A robot's slide stands on a steel shelf that sticks out sideways from an upright plate. Two identical braces support the shelf from below; this is one of them.

Datum: the corner where the shelf's underside meets the upright.
- The shelf runs 480 mm out from the corner, and the upright 57 mm down. The brace joins both permanently and must not hang below the upright.
- Shelf and upright are mild steel. The upright is 15 mm thick. The shelf is 16 mm thick, and its outer 210 mm are faced to 15 mm after welding.
- The shelf brings 400 N m of bending to the upright, shared by the two braces. Its twist is taken elsewhere.
- An M12 screw enters the upright 15 mm below the shelf, 23 mm to one side of the brace's middle plane. Its wrench needs a radius of 12 mm.
- Indoor packing plant, painted with the bracket.
- 2,000 a year.

The brace carries 200 N m at the upright and almost nothing at the shelf's far edge. So it tapers, from the full 57 mm at the root to 10 mm at the nose, and runs the whole 480 mm under the shelf.

Mild steel S235 welds to both neighbours without special care. A flat profile is laser-cut, and its edges are then broken so that the paint holds. At 12 mm thick, its face stays 17 mm from the M12 screw's axis, which leaves the wrench its room.

A slot of 170 × 16 mm with 5 mm corners lies along the deep end. At its far end the section modulus is about 2,200 mm³, so even the full 200 N m would cause only 90 MPa there, without any help from the shelf. That is far below the yield of 235 MPa.

CAD program (OpenSCAD, mm):

```openscad
// Gusset. The origin is the lower corner at the upright; the datum, under the shelf, is at (0, 57). Y points up, and the shelf runs out along -X.

$fn = 96;

saddle_y = 380;
gusset_t = 12;
gusset_h = 57;
gusset_nose = 10;
gusset_slot = [45, 215, 30, 46];  // near, far, low, high
slide_w = 200;
slot_r = 5;

eps = 0.01;

module gusset_outline() {
    length = saddle_y + slide_w / 2;
    polygon([
        [-length, gusset_h],
        [-length, gusset_h - gusset_nose],
        [0, 0],
        [0, gusset_h]
    ]);
}

module slot_outline() {
    near = gusset_slot[0];
    far = gusset_slot[1];
    low = gusset_slot[2];
    high = gusset_slot[3];
    offset(r = slot_r)
        translate([-far + slot_r, low + slot_r])
            square([far - near - 2 * slot_r, high - low - 2 * slot_r]);
}

difference() {
    linear_extrude(height = gusset_t)
        gusset_outline();
    translate([0, 0, -eps])
        linear_extrude(height = gusset_t + 2 * eps)
            slot_outline();
}
```
